Two folding blades need a hub on top of a drone's motor. Heights are from the motor's top face, positions from the shaft's axis.

**Motor:** M3 threads at (±10, ±15), and a round centring head, 15 mm across and 2 mm high.

**Blades:** they pivot at (±38, 0) on 14 mm bushes. Each eye is 42 mm across and 12 mm thick, between two 1 mm washers. The neck, 32 mm wide and 5.3 mm thick, leaves at the eye's mid-height. Blades must stop at 112° either way.

**Strap above:** 4 mm plate with 10 mm holes at the pivots, recessed 0.6 mm round them and held by an M5 screw at each. The recess must sit 1 mm above the upper washer, to leave room for a wave spring.

**Loads at 4,200 rpm:** 2,350 N outward per blade, 150 N lift, 5 N·m.

Wet, dirty service; 8,000 a year.

Each blade's pull should not hang on a post held at one end. The posts therefore carry 9.97 mm spigots that enter the strap, which takes about half of the 2,350 N.

Posts and plate are one piece, milled from 6061-T6 flat bar and anodised, so no joint lies between them. The plate is 5 mm thick. The posts are 13.97 mm in diameter, and their shoulders stand 15 mm above it: 12 mm of eye, two washers and 1 mm for the spring. Bearing pressure is 2,350 / (14 × 12) = 14 MPa. Each post is tapped M5 right through.

A 15.03 mm bore centres the hub on the motor's head. The four M3 screws pass through raised ears 9 mm high, whose round ends, 4.3 mm in radius, are placed to meet the blade's neck at 112°. The same metal thus seats the screws and stops the fold.

The model, in CadQuery:

```python
"""Propeller hub. The motor's top face lies at z = 47, the shaft's axis on z."""

import math
import cadquery as cq

BELL_TOP = 47
SHAFT_HEAD = (15, 2)
HUB_TOP = 52
HUB_WIDTH = 30
EAR_TOP = 61
BLADE_PIVOT = 38
BLADE_ROOT = 12
STRAP = 4
POST_D = 14
POST_PLAY = 0.03
POST_FILLET = 0.5
SPIGOT_D = 10
BLADE_WASHER = 1
BLADE_PLAY = 0.4
WAVE_GAP = 1
HUB_SCREWS = [(x, y) for x in (-10, 10) for y in (-15, 15)]
STRAP_Z = HUB_TOP + BLADE_ROOT + 2 * BLADE_WASHER + BLADE_PLAY
POST_SHOULDER, POST_TOP = STRAP_Z - BLADE_PLAY + WAVE_GAP, STRAP_Z + STRAP - 0.3
BLADE = [(0, 32, 0, 5.3, 0), (12, 32, 0, 5.3, 0), (24, 32, 0, 5.3, 0), (47, 41, 10, 5.1, 2), (76, 57, 17, 4.6, 4.5), (110, 64, 14, 4.3, 5), (158, 60, 11, 4, 5),
         (215, 51, 8.5, 3.5, 5), (274, 40, 7, 2.8, 5), (319, 29, 6, 2.2, 5), (343, 15, 5.5, 1.8, 4)]
BLADE_FOLD = 112
CLEAR = {2.9: 3.4, 3: 3.4, 4: 4.5, 4.2: 4.8, 5: 5.5}


def sin(degrees):
    return math.sin(math.radians(degrees))


def cos(degrees):
    return math.cos(math.radians(degrees))


def both_sides(half):
    """A counter-clockwise outline from its right half."""
    return [*half, *((-p[0], *p[1:]) for p in reversed(half) if p[0])]


CENTRE = [(0, 0)]


def hub_outline():
    """Corners of the hub, each with its radius."""
    end, half = BLADE_PIVOT + HUB_WIDTH / 2, HUB_WIDTH / 2
    return both_sides([(14, -20, 6), (23, -half, 10), (end, -half, 14.5), (end, half, 14.5), (23, half, 10), (14, 20, 6)])


def hub_ears():
    """Raised seats of the hub screws. The neck of a folded blade stops against their round ends."""
    x, y = HUB_SCREWS[-1]
    r = (BLADE_PIVOT - x) * sin(BLADE_FOLD) + y * cos(BLADE_FOLD) - BLADE[0][1] / 2
    return (
        cq.Workplane("XY", origin=(0, 0, HUB_TOP))
        .pushPoints([(0, -y), (0, y)])
        .slot2D(2 * x + 2 * r, 2 * r)
        .extrude(EAR_TOP - HUB_TOP)
    )


BLADE_POSTS = [(-BLADE_PIVOT, 0), (BLADE_PIVOT, 0)]

r, spigot = (POST_D - POST_PLAY) / 2, (SPIGOT_D - POST_PLAY) / 2

hub = (
    cq.Workplane("XY", origin=(0, 0, BELL_TOP))
    .polyline([p[:2] for p in hub_outline()])
    .close()
    .extrude(HUB_TOP - BELL_TOP)
)
for x, y, radius in hub_outline():
    corner = cq.selectors.NearestToPointSelector((x, y, (BELL_TOP + HUB_TOP) / 2))
    hub = hub.edges(corner).fillet(radius)

for x, y in BLADE_POSTS:  # their spigots lead half of the blades' pull into the strap
    post = (
        cq.Workplane("XZ", origin=(x, y, 0))
        .moveTo(0, BELL_TOP)
        .lineTo(r + 1, BELL_TOP)
        .lineTo(r + 1, HUB_TOP)
        .lineTo(r + POST_FILLET, HUB_TOP)
        .tangentArcPoint((r, HUB_TOP + POST_FILLET), relative=False)
        .lineTo(r, POST_SHOULDER - 0.3)
        .lineTo(r - 0.3, POST_SHOULDER)
        .lineTo(spigot, POST_SHOULDER)
        .lineTo(spigot, POST_TOP - 0.3)
        .lineTo(spigot - 0.3, POST_TOP)
        .lineTo(0, POST_TOP)
        .close()
        .revolve(360, (0, 0, 0), (0, 1, 0))
    )
    hub = hub.union(post)

hub = hub.union(hub_ears())

hub = (
    hub.copyWorkplane(cq.Workplane("XY", origin=(0, 0, POST_TOP)))
    .pushPoints(BLADE_POSTS)
    .hole(5)
    .pushPoints(CENTRE)
    .hole(SHAFT_HEAD[0] + 0.03)
    .pushPoints(HUB_SCREWS)
    .hole(CLEAR[3])
)

result = hub
```
